At a robot's shoulder the harness rolls round the motor as one row of nine lines, seven of 5 mm and two of 4 mm, 43 mm wide. Your part guides the end that stands still while the other turns 230°. No line may ride over another.

Heights run along the joint's axis from the arm's middle. A drum turns inside, Ø103 at −11 and Ø100.8 at 116.5. Its outer trough guides the lines up to 42, where it is Ø116.3 inside.

You stand on a ring with its face at 66, bore Ø122, and three M4 threads on Ø139 at 20°, 140° and 260°, in a Ø148 recess. A cover closes the space at 122.5. The harness enters from outside at 333°, spreading from 28 mm, and is tied down at 60°, against your part's top.

300 a year, indoors.

This is a thin, smooth guide that cables rub on, so it is moulded in PA6, which is slippery and tough.

It is an upturned cup. Its inside carries on from the trough at Ø116.3, which keeps the lane at 7.1 mm: a 5 mm line runs free, and even two 4 mm tubes cannot lie abreast. The lower edge is at 43, 1 mm above the trough. The roof's underside is at 118, clear of the drum, and its 1.5 mm ends 3 mm below the cover.

Three feet, 3.5 mm thick, stand on the ring. The wall is 1.5 mm there and at most Ø118.9 outside, so it passes the Ø122 bore. Its outside leans 0.5° both ways from the feet, where the mould parts.

The harness enters by a window 62 mm wide that opens downward at 3° a side, so the mould can shut along it. The tie passes a slot in the roof and a Ø4.5 hole in the wall, drilled afterwards because it lies across the pull.

The part in build123d (millimetres):

```python
"""J2 loop cup."""

import math
from collections import namedtuple
from build123d import *

J2_LIMITS = (-10, 220)
SHUT_OFF = 3  # the lean of an edge along which a mould's halves shut on each other
SHUT_SLOPE = math.tan(math.radians(SHUT_OFF))
RECESS = 3  # a reducer's output stands this deep in its link
PITCH = {3: 0.5, 4: 0.7, 5: 0.8, 6: 1, 8: 1.25, 10: 1}
CLEAR = {3: 3.4, 4: 4.5, 5: 5.5, 6: 6.6}
Unit = namedtuple("Unit", "od flange pcd count screw body depth out_z out_d out_pcd dowel bore shaft in_d in_pcd in_screw in_z")
UNIT_32 = Unit(147, 11, 132, 12, 5, 115, 32.5, 25, 97, 72, 4, 36, 44, 54, 45, 4, 39.5)
Motor = namedtuple("Motor", "square corners flange pilot pilot_h pcd screw count shaft shaft_l key key_h stator brake encoder")
MOTOR_750 = Motor(80, 104, 8, 70, 3, 90, 6, 4, 19, 35, 6, 2.5, 74, 32, 22)
INNER_HALF = 50
Oldham = namedtuple("Oldham", "d thick tenon corner")  # a coupling's cross, the width of its dogs, and the radius in its slots
Loop = namedtuple("Loop", "way fixed_tie moving_tie window trough arc sockets first roof drum_d")  # angles as seen from the near cap, and heights toward it; the trough's middle and arc; first: of the lines that it carries
SHOULDER_LOOP = Loop(1, 60, 0, (333, 62), 104, 184, 270, 0, 118, 103)
Joint = namedtuple("Joint", "unit motor face mouth cap_d rim disc_d cap_h cap_screws wall plate_d plate_z spigot bearing sleeve_d sleeve_pcd quill_d oldham loop limits")
SHOULDER = Joint(UNIT_32, MOTOR_750, 114, 148, 158, 4, 139, 11, (40, 140), 37, 116, 21, 50, (127, 139.7, 6.35), 131, 139, 32, Oldham(33, 8, 8, 3.2), SHOULDER_LOOP, J2_LIMITS)
SLEEVE_FLANGE = 5
SLEEVE_SCREW = 4
JACK_AT = 20
GUIDE_WALL = 1.5
GUIDE_DRAFT = 0.5
CUP_FOOT = 3.5
LANE, LANE_FLOOR, TROUGH_TOP, GUIDE_GAP = 6.2, -11, 42, 1  # the lane's width at its floor; the gap between trough and cup
LINE, AIR_TUBE = 5, 4
LINES = (LINE, LINE, LINE, LINE, AIR_TUBE, LINE, LINE, LINE, AIR_TUBE)
TIE = (3.6, 1.2)
TIE_SLOT = (2, 5)
TIE_HOLE = 4.5
UP = (Align.CENTER, Align.CENTER, Align.MIN)
Holes = namedtuple("Holes", "face at d depth kind mouth", defaults=(0,))  # kind: drill, tap or ream, with " blind" where they end in the metal, or sink; mouth: a countersink's diameter


def polar(r, angle):
    return r * math.cos(math.radians(angle)), r * math.sin(math.radians(angle))


def ring(count, pcd, start=0):
    return [polar(pcd / 2, start + 360 * k / count) for k in range(count)]


def level(plane, height, way=1):
    """The face at that height of a plane, looking along its axis (1) or against it (-1)."""
    return Plane(plane.origin + plane.z_dir * height, plane.x_dir, plane.z_dir * way)


def behind(points):
    """Places as they lie on a face that looks the other way."""
    return [(x, -y) for x, y in points]


def outline(points, plane=Plane.XZ):
    """A closed sketch through corners (u, v); a third number rounds that corner, or chamfers it if negative."""
    with BuildSketch(plane) as shape:
        Polygon(*[p[:2] for p in points], align=None)
        for u, v, size in (p for p in points if len(p) > 2):
            corner = shape.vertices().sort_by_distance((u, v, 0))[0]
            fillet(corner, size) if size > 0 else chamfer(corner, -size)
    return shape.sketch


def turned(points):
    """The solid that a profile of (radius, z) gives about z."""
    with BuildPart() as solid:
        revolve(outline(points), Axis.Z)
    return solid.part


def post(plane, d, low, high, at=((0, 0),), mode=Mode.ADD, draft=0):
    """Adds or cuts round posts between two heights of a plane; with draft they are d across at the height high."""
    with Locations(level(plane, low, 1 if high > low else -1)), Locations(*(at if high > low else behind(at))):
        if draft:
            Cone(d / 2 + abs(high - low) * math.tan(math.radians(draft)), d / 2, abs(high - low), align=UP, mode=mode)
        else:
            Cylinder(d / 2, abs(high - low), align=UP, mode=mode)


def pilot_drill(holes):
    """Diameter and full depth of the drill that starts these holes."""
    if holes.kind.startswith("tap"):
        return holes.d - PITCH[holes.d], holes.depth + 3 * PITCH[holes.d]
    return (holes.d - (0.2 if holes.d < 13 else 0.5), holes.depth + 1) if holes.kind.startswith("ream") else (holes.d, holes.depth)


def drill(*patterns):
    tools = []
    for holes in patterns:
        mouth = [(holes.mouth / 2, 0), (holes.d / 2, (holes.d - holes.mouth) / 2)] if holes.mouth else [(holes.d / 2, 0)]
        shape = [(0, 0), *mouth, (holes.d / 2, -holes.depth)]
        if holes.kind.endswith("blind"):
            d, deep = pilot_drill(holes)
            shape += [(d / 2, -holes.depth), (d / 2, -deep)] * (d < holes.d) + [(0, -deep - 0.3 * d)]
        else:
            shape += [(0, -holes.depth)]
        tool = turned(shape)
        tools += [holes.face * Pos(*at) * tool for at in holes.at]
    add(tools, mode=Mode.SUBTRACT)


def outward(plane, r, angle):
    """The same face, with its origin that far out and its x pointing away from the axis."""
    return Plane(plane.location * Rot(0, 0, angle) * Pos(r, 0, 0))


def web_top(joint):
    """Height of the face that a shoulder or elbow reducer's flange bears on."""
    return INNER_HALF - RECESS + joint.unit.out_z - joint.unit.flange


Guides = namedtuple("Guides", "wide floor top drum trough skirt foot roof low high")


def lean(height):
    return height * math.tan(math.radians(GUIDE_DRAFT))


def guides(joint):
    """The band's width; the drum's floor and top, and its outside and its trough's inside at the floor; the cup's lower edge, feet and roof; the middles of the band's two legs."""
    loop, wide = joint.loop, sum(LINES[joint.loop.first:])
    return Guides(wide, LANE_FLOOR, loop.roof - GUIDE_WALL, loop.drum_d / 2, loop.drum_d / 2 + LANE, TROUGH_TOP + GUIDE_GAP, web_top(joint) + SLEEVE_FLANGE, loop.roof,
                  LANE_FLOOR + wide / 2, loop.roof - wide / 2)


def drum_r(joint, z):
    return guides(joint).drum - lean(z - LANE_FLOOR)


def cup_r(joint, z):
    """The cup's inside goes on from the trough's top, and then leans as the drum does."""
    return guides(joint).trough + lean(TROUGH_TOP - LANE_FLOOR) - lean(z - TROUGH_TOP)


def opening(angle, wide, root, mouth):
    """A way through a round wall, which widens toward the wall's edge."""
    flare = abs(mouth - root) * SHUT_SLOPE
    side = outline([(wide / 2, root, 5), (wide / 2 + flare, mouth), (-wide / 2 - flare, mouth), (-wide / 2, root, 5)], Plane.YZ.offset(20))
    with BuildPart() as way:
        extrude(Rot(0, 0, angle) * side, 60, dir=(*polar(1, angle), 0))
    return way.part


def tie_slot(angle, z, r, wide=TIE_SLOT[0]):
    """Outward from that radius."""
    with Locations(Rot(0, 0, angle)), Locations((r + wide / 2, 0, z)):
        Box(wide, TIE_SLOT[1], 2 * GUIDE_WALL, mode=Mode.SUBTRACT)


def tie_holes(joint):
    """Each tie goes round the band and the wall that it lies on: through the cup's roof or the drum's floor, and back through a hole beside the band's inner edge."""
    loop, g = joint.loop, guides(joint)
    cup_z, drum_z = g.roof - g.wide - TIE[1] / 2, g.floor + g.wide + TIE[1] / 2
    places = outward(Plane.XY.offset(cup_z), cup_r(joint, cup_z) + GUIDE_WALL, loop.fixed_tie), outward(Plane.XY.offset(drum_z), drum_r(joint, drum_z), loop.moving_tie)
    return [Holes(Plane(p.origin, p.y_dir, p.x_dir), [(0, 0)], TIE_HOLE, 2 * GUIDE_WALL, "drill") for p in places]


def cup_envelope(joint):
    g = guides(joint)
    widest, top = cup_r(joint, g.foot) + GUIDE_WALL, g.roof + GUIDE_WALL
    with BuildPart() as envelope:
        revolve(outline([(0, g.skirt), (widest - lean(g.foot - g.skirt), g.skirt), (widest, g.foot), (widest - lean(top - g.foot), top, GUIDE_WALL), (0, top)]), Axis.Z)
        with BuildSketch(Plane.XY.offset(g.foot)) as feet:
            with PolarLocations(g.drum, 3, JACK_AT):
                RectangleRounded(joint.sleeve_pcd / 2 + SLEEVE_SCREW - g.drum, 3 * SLEEVE_SCREW, 2, align=(Align.MIN, Align.CENTER))
        extrude(feet.sketch, CUP_FOOT, taper=1)
    return envelope.part


def cup_window(joint):
    g = guides(joint)
    return opening(*joint.loop.window, g.roof - 2, g.skirt - 1)


def moulded_cup(joint):
    """It stands on the bearing sleeve and reaches down through it to the trough; it holds the cheek's leg, and keeps the band from the screws and the cap."""
    loop, g = joint.loop, guides(joint)
    with BuildPart() as guide:
        add(cup_envelope(joint))
        revolve(outline([(0, g.skirt), (cup_r(joint, g.skirt), g.skirt), (cup_r(joint, g.roof), g.roof, 0.4), (0, g.roof)]), Axis.Z, mode=Mode.SUBTRACT)
        post(Plane.XY, CLEAR[SLEEVE_SCREW], g.foot + CUP_FOOT, g.foot, ring(3, joint.sleeve_pcd, JACK_AT), Mode.SUBTRACT)
        add(cup_window(joint), mode=Mode.SUBTRACT)
        tie_slot(loop.fixed_tie, g.roof + GUIDE_WALL / 2, cup_r(joint, g.roof) - LINE - TIE_SLOT[0] + 0.2)
    return guide.part


joint = SHOULDER

with BuildPart() as guide:
    add(moulded_cup(joint))
    drill(tie_holes(joint)[0])

result = guide.part
```
